- Ornament that fills a corner between a square-cornered door frame and an octagonal moulding inside it.
- The space is a right-angled triangle with two 51 mm sides along the frame. The third side lies against the moulding.
- The moulding's edge is about 10 mm high there. The frame's face stands 8 mm above the panel that this piece is glued to.
- The panel is flat plywood.
- There is no working load, only knocks and a duster. Sharp points that stand out would catch sleeves.
- Stained and varnished with the door, indoors.
- Each chest takes eight, so 2,400 a year.

At eight to a chest, a small piece has to come off the machine in batches. A chest's set is faceted on one strip of oak by a ball cutter that works in rings from the apex down, and is then cut out.

The outline fills the corner but for 0.5 mm of play along the frame: two 50 mm sides and a long one of 70.7 mm. The edge is 4 mm thick and lies below both neighbours, so small differences in height there do not show.

Three flat facets rise from it to an apex 10 mm above the panel, just 2 mm proud of the frame. The apex is 14.6 mm from every side, so all three facets have the same slope of about 22 degrees and catch the light evenly. The back is flat for glue.

CAD program (CadQuery, mm):

```python
"""Corner triangle. A low three-sided pyramid: its long edge lies on the x axis."""

from math import radians, tan
import cadquery as cq

CASE_W = 700
FLAP_LOW = 102
FLAP_HIGH = 462
TOP_RAIL_W, BOTTOM_RAIL_W, STILE_W = 70, 52, 82
OPENING_W, OPENING_H = (CASE_W - 3 * STILE_W) / 2, FLAP_HIGH - FLAP_LOW - TOP_RAIL_W - BOTTOM_RAIL_W
CORNER = 50
TRIM_PLAY = 0.5  # between an octagon and its frame
TRIM_W, TRIM_H = OPENING_W - 2 * TRIM_PLAY, OPENING_H - 2 * TRIM_PLAY
MOULDING_LENGTHS = {"upright": TRIM_H - 2 * CORNER, "level": TRIM_W - 2 * CORNER, "slanted": CORNER * 2**0.5}
MITRE, TRIANGLE_EDGE, TRIANGLE_H = 22.5, 4, 10

half = MOULDING_LENGTHS["slanted"] / 2
corners = [(-half, 0), (0, -half), (half, 0)]
triangle = cq.Workplane("XY").polyline(corners).close().extrude(TRIANGLE_EDGE)

a, b, c = [cq.Vector(x, y, TRIANGLE_EDGE) for x, y in corners]
apex = cq.Vector(0, -half * tan(radians(MITRE)), TRIANGLE_H)
faces = [
    cq.Face.makeFromWires(cq.Wire.makePolygon(points, close=True))
    for points in ([a, c, b], [a, b, apex], [b, c, apex], [c, a, apex])
]
pyramid = cq.Solid.makeSolid(cq.Shell.makeShell(faces))

result = triangle.union(cq.Workplane(obj=pyramid))
```
